Cables reach the moving carriage of a wafer stage through a cable chain, and this part, made 150 times a year, holds the chain's fixed end and supports its lower run beside the base. From the bottom edge of the base's rear face, at mid-length, the base has M4 threads 6 mm up at 64, 132 and 200 mm to the left, seen from the front; the chain's end foot stands 20 mm up, with two M4 clearance holes 66.5 mm to the left, 16 and 38 mm out from the face, and the 46 mm wide chain lies between 4 and 50 mm out, its straight run reaching 204 mm to the left. Chain and cables weigh at most 5 N and pull along the travel with up to 15 N, the surface under the base must stay free for bolting down, and the surroundings are a clean room.

The chain needs a long, level shelf beside the base, and the base offers a row of threads in its rear face. An angle with one bend joins the two. It is laser-cut from 2.28 mm stainless steel 304, which needs no paint that the chain could rub off.

The shelf is 165 mm long, from 50 to 215 mm left of the middle, so it lies under the whole lower run. It reaches 51 mm out, 1 mm past the chain. As a cantilever it is lightly loaded: 5 N at 27 mm on a section 165 x 2.28 mm gives about 1 MPa.

The upright leg ends 0.5 mm above the base's underside, so it cannot hold the base off the surface below. Three 4.5 mm holes take its screws, and two more in the shelf take the chain's end. All lie at least 6 mm from the bend, so bending does not distort them.

The part in FreeCAD (millimetres):

```python
"""Chain tray."""

import math

import FreeCAD as App
import Part
from FreeCAD import Vector


def row(pitch, n):
    return [pitch * (i - (n - 1) / 2) for i in range(n)]


CLEAR = {3: 3.4, 4: 4.5, 5: 5.5, 6: 6.6}
BASE_W = 310
LEDGE_Z = 20
EDGE_Z = 8
LINK_W = 46
SHEET_T = 2.28
BEND = 1.1
CHAIN_X = -66.5
CHAIN_Y = 182
END_HOLES, SHELF_EDGE = row(22, 2), CHAIN_Y + LINK_W / 2 + 1
TRAY_SPAN, TRAY_SCREWS = (-215, -50), [-200, -132, -64]
DOWN = Vector(0, 0, -1)
TO_BACK = Vector(0, 1, 0)


def drilled(shape, places, d, depth):
    return shape.cut([Part.makeCylinder(d / 2, depth, point, direction) for point, direction in places])


def angle_bracket(t, span, face, top, bottom, screws, screw_z, end_x):
    """Its upright leg lies on y = 0, and its shelf carries a chain end."""
    width = SHELF_EDGE - face
    inner = BEND * t
    outer = inner + t

    def at(y, z):
        return Vector(span[0], y, z)

    def bend(r):
        """The middle of a bend's arc; both arcs share one centre."""
        return at(outer - r * math.sqrt(0.5), top - outer + r * math.sqrt(0.5))

    section = Part.Wire([
        Part.makePolygon([at(0, top - outer), at(0, bottom), at(t, bottom), at(t, top - outer)]),
        Part.Arc(at(t, top - outer), bend(inner), at(outer, top - t)).toShape(),
        Part.makePolygon([at(outer, top - t), at(width, top - t), at(width, top), at(outer, top)]),
        Part.Arc(at(outer, top), bend(outer), at(0, top - outer)).toShape(),
    ])
    p = Part.Face(section).extrude(Vector(span[1] - span[0], 0, 0))
    places = [(Vector(x, 0, screw_z), TO_BACK) for x in screws]
    places += [(Vector(end_x, CHAIN_Y - face + y, top), DOWN) for y in END_HOLES]
    return drilled(p, places, CLEAR[4], t)


CHAIN_TRAY = (SHEET_T, TRAY_SPAN, BASE_W / 2, LEDGE_Z, 0.5, TRAY_SCREWS, EDGE_Z - 2, CHAIN_X)

result = angle_bracket(*CHAIN_TRAY)
Part.show(result)
```
